A rover's deck lifts off for service, and its lid must keep rain and dust out of the electronics below. At the front a gap stays open between lid and frame. Datum: the middle of the gap's upper face.

- Above: the lid's flat underside.
- Below: the flat top of a frame tube, 20 mm down and 20 mm deep front to back, its front edge flush with the lid's.
- Left and right: the deck's side rails, at ±295 mm.
- Two toggle latches near the front corners, rated 750 N each, draw the deck down.
- The deck comes off often. The part must come away with it and close again without being placed by hand.
- The gap may vary by a few millimetres with welding.
- Sun, dust and showers.
- One a year.

A gap that varies by millimetres wants a soft, thick strip, not a thin gasket. I use closed-cell foam, since open cells would soak up rain. It is laser cut as a plain bar, 590 × 28 × 18 mm.

The 28 mm height is squeezed to 20 when the deck is latched. That is 29 %, and it still touches if the gap grows by several millimetres. The length equals the space between the rails. The 18 mm depth leaves a millimetre in front and behind on the 20 mm tube.

Even if the foam pushed back with 50 kPa, 590 × 18 mm would give 531 N, about a third of what the two front latches can pull. The strip is glued to the lid, so it lifts with the deck and only its lower face has to part.

CAD program (FreeCAD, mm):

```python
"""Deck seal, not yet squeezed.

x runs from rail to rail, y up and z from front to back. The brief's datum lies at (0, 14, 9).
"""

import FreeCAD as App
import Part
from FreeCAD import Vector

HALF_W = 325
TUBE = 20
DECK_RAIL = 30
DECK_SPAN = 2 * (HALF_W - DECK_RAIL)
SEAL_H = 28

result = Part.makeBox(DECK_SPAN, SEAL_H, TUBE - 2, Vector(-DECK_SPAN / 2, -SEAL_H / 2, 0))
Part.show(result)
```
